- Inlet, chamber and outlet of a centrifugal spray pump: 8 L/min at 1.5 bar.
- Datum: the pump's axis; z runs from the centre of the tank's outlet tee.
- Inlet: seals on a gasket at z 31.6, bore 23 mm. A union collar draws it up by an M30 × 2 left-hand thread.
- Outlet: square to the axis at z 59, its tip 54 mm out, for hose 13 × 10 mm with an M16 × 1.5 nut.
- Impeller: vanes to 21.5 mm radius, z 52.5 to 63, on a fixed 4 mm spindle. This part holds the spindle's end at z 52.5 and its thrust collar at z 57.7.
- Back: a flat wall at z 68 with a 50 × 1.5 O-ring; four 2.9 mm tapping screws at (±23.5, ±23.5).
- Pesticides and fertiliser.
- Annual quantity: 60,000.

Farm chemicals attack many plastics; glass-filled polypropylene resists them and stays stiff under pressure. I injection mould it, with a slide for the outlet, and cut both threads afterwards.

The chamber is round, 50 mm across, and leaves about 3 mm outside the vanes and 1.5 mm below them. A three-armed spider across the inlet holds the spindle's end, so water flows in past it.

The outlet bore narrows to 6.3 mm at the chamber. At 8 L/min that is 133 / 31.2 = 4.3 m/s, which costs about 0.1 bar.

A rebate 1.2 mm deep squeezes the 1.5 mm O-ring by a fifth. Pressure pushes the back off with 0.15 × π/4 × 53.6² = 338 N, or 85 N a screw. Each screw has its own boss with a 2.3 mm pilot.

The model, in build123d:

```python
"""Pump volute."""

import math
from build123d import *

BOTH = (1, -1)
DRAFT, THREAD_DRAFT = 1, 0.6
UNION_D = 30
UNION_BORE = 23
UNION_SEAL = 1.6
TEE_END = 30
VOLUTE_R = 29
VOLUTE_MID = 59
VOLUTE_END = 68
PUMP_SCREWS = [(a * 23.5, b * 23.5) for a in BOTH for b in BOTH]
HOSE_TAILS, BARB = {13: (10, 16, 1.5, 11, 9), 10: (7.5, 12, 1, 8, 6)}, 4  # for each hose its bore, the nut's thread and pitch, and the lengths of stem and thread


def tan(degrees):
    return math.tan(math.radians(degrees))


def oblong(x0, x1, y0, y1, r=0):
    return [(x0, y0, r), (x1, y0, r), (x1, y1, r), (x0, y1, r)]


def sketch(corners, inset=0, z=0):
    """The face inside corners (x, y) or (x, y, radius), drawn in by inset."""
    points = [Vector(c[0], c[1], z) for c in corners]
    sense = math.copysign(1, sum(a.cross(b).Z for a, b in zip(points, points[1:] + points[:1])))
    turns = []
    for k, (p, corner) in enumerate(zip(points, corners)):
        a, b = (p - points[k - 1]).normalized(), (points[(k + 1) % len(points)] - p).normalized()
        p += Vector(0, 0, sense).cross(a + b) * (inset / (1 + a.dot(b)))
        if len(corner) > 2 and corner[2]:
            r, half = max(corner[2] - inset * math.copysign(1, sense * a.cross(b).Z), 0.2), math.acos(a.dot(b)) / 2
            turns.append([p - a * r * math.tan(half), p + (b - a).normalized() * r * (1 / math.cos(half) - 1), p + b * r * math.tan(half)])
        else:
            turns.append([p])
    edges = []
    for turn_, following in zip(turns, turns[1:] + turns[:1]):
        edges += [Edge.make_three_point_arc(*turn_)] if len(turn_) > 1 else []
        edges.append(Edge.make_line(turn_[-1], following[0]))
    return Face(Wire(edges))


def prism(corners, z0, z1, draft=DRAFT, inset=0, on=Plane.XY, back=None):
    """The outline at z0 drawn to z1 with draft, and to the other side as far as back."""
    if not draft:
        z0 = z0 if back is None else back
        return Solid.extrude(on * sketch(corners, inset, z0), on.z_dir * (z1 - z0))
    levels = (z0, z1) if back is None else (back, z0, z1)
    return Solid.make_loft([on * sketch(corners, inset + abs(z - z0) * tan(draft), z).outer_wire() for z in levels], ruled=True)


def spun(profile, on=Plane.XY):
    """The profile (radius, z) turned about z."""
    return on * Solid.revolve(Plane.XZ * sketch(profile), 360, Axis.Z)


def cone(at, d, z0, z1, draft=DRAFT, on=Plane.XY, back=None):
    """A round post of diameter d at z0 that narrows toward z1, and toward back."""
    levels = (z0, z1) if back is None else (back, z0, z1)
    return on * spun([(0, levels[0]), *[(d / 2 - abs(z - z0) * tan(draft), z) for z in levels], (0, z1)], Plane((at[0], at[1], 0)))


def bosses(places, *sizes, **more):
    add([cone(at, *sizes, **more) for at in places])


def bores(places, *sizes, **more):
    add([cone(at, *sizes, **more) for at in places], mode=Mode.SUBTRACT)


def turn(profile, on=Plane.XY, mode=Mode.ADD):
    add(spun(profile, on), mode=mode)


def around(solid, count, start=0, mode=Mode.ADD):
    add([Rot(Z=start + 360 * k / count) * solid for k in range(count)], mode=mode)


def hose_tail(hose, on, foot=0):
    """A barbed stem above the thread for its nut; z from the tip."""
    bore, d, _, stem, length = HOSE_TAILS[hose]
    r = bore / 2
    turn([(0, 0), (r, 0), (r + 0.8, -BARB), (r + 0.25, -BARB - 0.3), (r + 0.25, 0.1 - stem), (d / 2, -stem), (d / 2, -stem - length - foot), (0, -stem - length - foot)], on)


OUTLET = Plane((0, 0, VOLUTE_MID), z_dir=(1, 0, 0))
OUTLET_END = 54
THRUST_COLLAR = 57.7
SHELL_SEAL = 1.2  # depth of the rebate for a 1.5 cord


def outlet_bore():
    return cone((0, 0), 7.4, OUTLET_END + 1, 22, on=OUTLET)


mouth = TEE_END + UNION_SEAL
with BuildPart() as volute:
    turn([(0, mouth), (UNION_D / 2 - 17 * tan(THREAD_DRAFT), mouth), (UNION_D / 2, 48), (VOLUTE_R - 0.6, 48, 2), (VOLUTE_R, VOLUTE_MID), (VOLUTE_R - 0.2, VOLUTE_END), (0, VOLUTE_END)])
    hose_tail(13, OUTLET.offset(OUTLET_END), 12)
    around(prism(oblong(27.2, 32, -1.8, 1.8), VOLUTE_MID, VOLUTE_END), 4, 45)
    bosses(PUMP_SCREWS, 6.6, VOLUTE_MID, VOLUTE_END)
    turn([(0, mouth), (UNION_BORE / 2, mouth), (UNION_BORE / 2 - 0.3, 51), (24.7, 51), (25, VOLUTE_END - SHELL_SEAL), (26.8, VOLUTE_END - SHELL_SEAL), (26.8, VOLUTE_END), (0, VOLUTE_END)], mode=Mode.SUBTRACT)
    around(prism(oblong(0, 12.5, -1.1, 1.1), 51, 45), 3, 60)  # a spider for the spindle's end
    turn([(0, 45), (1.5, 45), (4, 51), (3.9, THRUST_COLLAR), (2.1, THRUST_COLLAR), (2.05, 52), (0, 52)])
    bores(PUMP_SCREWS, 2.3, VOLUTE_END, VOLUTE_MID - 1, 0.5)
    add(outlet_bore(), mode=Mode.SUBTRACT)

result = volute.part
```
